At the tail of a survey aircraft the engine's firewall must come off and go back in exactly the same place. Please design what it is fixed to, which also holds the two body shells together at their rear end.

The firewall is 6 mm thick; its front face is at station 864, measured aft from the nose. Seen with x to the right and z up from the shells' seam, M4 screws come through it at (-16, 42), (-54, 14), (54, -12), (16, -45) and (-16, -45). It has 6.3 mm locating holes at (16, 42) and (-54, -12). On its front it carries a floor 122 mm wide, at z = -5 to -1, with the throttle servo, and the ignition unit's well, 46 mm wide, at z = -38 to -14; these come out aft with it and must pass.

The shells are 1.5 mm thick. Outside, the body is 72 mm half wide, 54 high and 59 deep at station 850, and 69, 53 and 57 at 864. In the right flank, at station 852 and z = 12, a grommet 11 mm across stands inside the shell.

Engine and mount weigh 1.5 kg and pull aft at 8 g in a launch; the propeller's static thrust is 85 N forwards. We need 40 a year.

In a launch the engine pulls with 1.5 × 78.5 = 118 N, about 24 N a screw. That is light work for sintered PA12, which also follows the body's tapering oval without a mould.

The ring is 14 mm deep and 2 mm thick, bonded into both shells all round. At each screw and peg it thickens inward to an 11 mm wide boss that runs out to the wall, so the pull spreads into the shells.

The screws are undone whenever the engine comes out, so they enter brass M4 inserts, 8 mm long, set from the rear face. Their holes are 5.6 mm across, to suit the usual heat-set insert of this size, which is about 6.3 mm over its knurl; 5 mm would be 0.6 mm too tight. The bosses still have 2.7 mm of wall round them. Two printed pegs, 6 mm across with chamfered ends, place the firewall before any screw is in. They are 5.5 mm long and end inside its 6 mm thickness, so nothing stands proud behind. A round cut-out in the right flank clears the grommet.

The part in CadQuery (millimetres):

```python
"""Tail ring. Joins the shells' rear rims; the firewall is screwed to it, and comes out with engine, servo and ignition unit"""

import math
import cadquery as cq

UP, DOWN = 1, -1
BOND = 0.1
POD = [(0, 0, 0, 0), (30, 30, 26, 28), (100, 53, 40, 49), (170, 71, 50, 65), (250, 87, 59, 81), (350, 101, 68, 102), (470, 110, 73, 117),
       (600, 106, 69, 103), (700, 95, 63, 81), (790, 81, 57, 66), (870, 68, 52, 56), (910, 58, 45, 48), (960, 0, 0, 0)]
POD_FULLNESS = 2.4
FILLET_REACH = 70
TAIL_END = 870
STUB = [(-60, 240, 685), (0, 210, 688), (60, 240, 685), (120, 303, 679), (170, 355, 674), (220, 386, 670), (275, 412, 667)]
SHELL_WALL = 1.5
SKIN_WALL = 0.8
CREST, UPPER, LOWER, EDGE = 0.3, 0.072, 0.048, 0.004  # section, 12% thick, in parts of the chord
REFLEX = {UP: 0.45, DOWN: 0.05}
THICK_PLY = 6
TAIL_RING = 14
FIREWALL_SCREWS = [(-16, 42), (-54, 14), (54, -12), (16, -45), (-16, -45)]
FIREWALL_PEGS = [(16, 42), (-54, -12)]
FIREWALL_PEG_D = 6
FIREWALL_INSERT = (5.6, 8)  # hole for an M4 heat-set insert, and the insert's length
RING_WALL = 3.6
M4_CLEAR = 4.5
GROMMET_HOLE_D = 8
SIDE_GROMMET = (852, 12)


def spot(x, station, z=0):
    return cq.Vector(x, -station, z)


def fair(rows, at):
    """The row at any place, on smooth curves through the rows."""
    k = max(0, min(sum(row[0] <= at for row in rows) - 1, len(rows) - 2))
    a, b = rows[k], rows[k + 1]
    before, after = rows[max(k - 1, 0)], rows[min(k + 2, len(rows) - 1)]
    step = b[0] - a[0]
    t = (at - a[0]) / step
    slopes = [((b[i] - before[i]) / (b[0] - before[0]), (after[i] - a[i]) / (after[0] - a[0])) for i in range(1, len(a))]
    return [(1 + 2 * t) * (1 - t) ** 2 * u + t * t * (3 - 2 * t) * v + step * t * (1 - t) * ((1 - t) * p - t * q) for u, v, (p, q) in zip(a[1:], b[1:], slopes)]


def crossing(outside_by, inner, outer):
    """The place between inner and outer where outside_by passes zero."""
    for _ in range(22):
        middle = (inner + outer) / 2
        inner, outer = (middle, outer) if outside_by(middle) < 0 else (inner, middle)
    return (inner + outer) / 2


def stub_planform(x, wall=0):
    """A wall is thicker along the chord where the leading edge is swept."""
    front, back = fair(STUB, x)
    front += wall * (math.hypot(1, fair(STUB, x + 1)[0] - front) - 1)
    return front, back - front


def foil(front, chord, wall=0, up=UPPER, low=LOWER):
    """A wing section, or the room that lies wall inside it: front, chord, crest, up, low, edge."""
    return front + wall, chord - 2 * wall, CREST * chord - wall, up * chord - wall, low * chord - wall, EDGE * chord + SKIN_WALL - wall


def foil_height(f, station, side):
    """Height from the chord line: an elliptic nose, a reflexed back and a round trailing edge."""
    front, chord, crest, up, low, edge = f
    aft, high = station - front, up if side == UP else low
    if aft < crest:
        return high * math.sqrt(max(1 - (1 - aft / crest) ** 2, 0))
    v = min((aft - crest) / (chord - edge - crest), 1)
    radius = edge + (high - edge) * (1 - v * v) * (1 - REFLEX[side] * v * v)
    return math.sqrt(max(radius ** 2 - max(aft - chord + edge, 0) ** 2, 0))


def pod_row(station, wall):
    """Half width, height and depth of the pod, wall inside its skin."""
    ends = {POD[0][0]: wall, POD[-1][0]: -wall}
    squares = [(s + ends.get(s, 0), *(max(v - wall, 0) ** 2 * (s not in ends) for v in sizes)) for s, *sizes in POD]
    return [math.sqrt(max(v, 1e-4)) for v in fair(squares, station)]


def clear_of_ellipse(x, y, a, b):
    """How far a point lies outside a quarter ellipse, by stepping along its circles of curvature."""
    u = v = math.sqrt(0.5)
    for _ in range(4):
        cx, cy = (a * a - b * b) * u ** 3 / a, (b * b - a * a) * v ** 3 / b
        part = math.hypot(a * u - cx, b * v - cy) / math.hypot(x - cx, y - cy)
        u, v = max((cx + (x - cx) * part) / a, 0), max((cy + (y - cy) * part) / b, 0)
        u, v = u / math.hypot(u, v), v / math.hypot(u, v)
    return math.copysign(math.hypot(x - a * u, y - b * v), math.hypot(x / a, y / b) - 1)


def clear_of_body(x, station, z, wall=0):
    """About how far a point lies outside the centre body: pod and wing stub, blended by a fillet."""
    side, x, z = UP if z >= 0 else DOWN, abs(x), max(abs(z), 1e-6)
    half, *heights = pod_row(station, wall)
    size = ((x / half) ** POD_FULLNESS + (z / heights[side == DOWN]) ** POD_FULLNESS) ** (1 / POD_FULLNESS)
    pod = (1 - 1 / size) * math.hypot(x, z)
    f = foil(*stub_planform(x, wall), wall)
    front, chord, crest, up, low, edge = f
    ahead, last, high = front + crest - station, front + chord - edge, up if side == UP else low
    if ahead > 0:
        wing = clear_of_ellipse(ahead, z, crest, high)
    else:
        wing = math.hypot(max(station - last, 0), z) - foil_height(f, min(station, last), side)
    reach = FILLET_REACH + 0.7 * wall
    return min(pod, wing) - max(1 - abs(pod - wing) / reach, 0) ** 3 * reach / 5


def body_height(x, station, side, wall=0):
    return crossing(lambda z: clear_of_body(x, station, side * z, wall), 0, 120)


def girth(station, wall, count=32):
    """The body's section at a station, wall inside its skin."""
    ways = [(math.cos(a), math.sin(a)) for a in (2 * math.pi * (k + 0.5) / count for k in range(count))]
    radii = [crossing(lambda r: clear_of_body(r * u, station, r * v, wall), 0, 120) for u, v in ways]
    points = [spot(r * u, station, r * v) for r, (u, v) in zip(radii, ways)]
    return cq.Wire.assembleEdges([cq.Edge.makeSpline(points, periodic=True, parameters=list(range(count + 1)))])


def skin_seat(x, station, side):
    """The point on the centre body above or below a place, and the way the skin faces there."""
    z = side * body_height(x, station, side)
    slope = [clear_of_body(x + a, station - b, z + c) - clear_of_body(x - a, station + b, z - c) for a, b, c in ((0.2, 0, 0), (0, 0.2, 0), (0, 0, 0.2))]
    return spot(x, station, z), cq.Vector(*slope).normalized()


def spaced(first, last, count):
    return [first + (last - first) * k / (count - 1) for k in range(count)]


def body_loft(first, last, wall):
    return cq.Workplane(obj=cq.Solid.makeLoft([girth(s, wall) for s in spaced(first, last, 3)]))


def across(station):
    """The plane of a frame: x to the right, y up, z aft."""
    return cq.Workplane("XZ", origin=(0, -station, 0))


SIDE_GROMMET_X = crossing(lambda x: clear_of_body(x, *SIDE_GROMMET), 0, 120)
FIREWALL = TAIL_END - THICK_PLY

first, (insert_d, insert_length) = FIREWALL - TAIL_RING, FIREWALL_INSERT

room = body_loft(first - 1, FIREWALL + 1, RING_WALL)
for x, z in FIREWALL_SCREWS + FIREWALL_PEGS:
    boss = (
        across(first - 2)
        .center(1.2 * x, 1.2 * z)
        .slot2D(0.4 * math.hypot(x, z) + 11, 11, math.degrees(math.atan2(z, x)))
        .extrude(TAIL_RING + 4)
    )
    room = room.cut(boss)

pegs = (
    across(FIREWALL)
    .pushPoints(FIREWALL_PEGS)
    .circle(FIREWALL_PEG_D / 2)
    .extrude(THICK_PLY - 0.5)
    .faces("<Y")
    .edges()
    .chamfer(1)
)

seat, outward = skin_seat(SIDE_GROMMET_X, SIDE_GROMMET[0], UP)
grommet_room = cq.Workplane(obj=cq.Solid.makeCylinder((GROMMET_HOLE_D + 5) / 2, 9, seat - outward * 8, outward))

result = (
    body_loft(first, FIREWALL, SHELL_WALL + BOND)
    .cut(room)
    .cut(grommet_room)
    .union(pegs)
    .copyWorkplane(across(FIREWALL))
    .pushPoints(FIREWALL_SCREWS)
    .circle(insert_d / 2)
    .cutBlind(-insert_length)
    .pushPoints(FIREWALL_SCREWS)
    .circle(M4_CLEAR / 2)
    .cutBlind(-insert_length - 3)
)
```
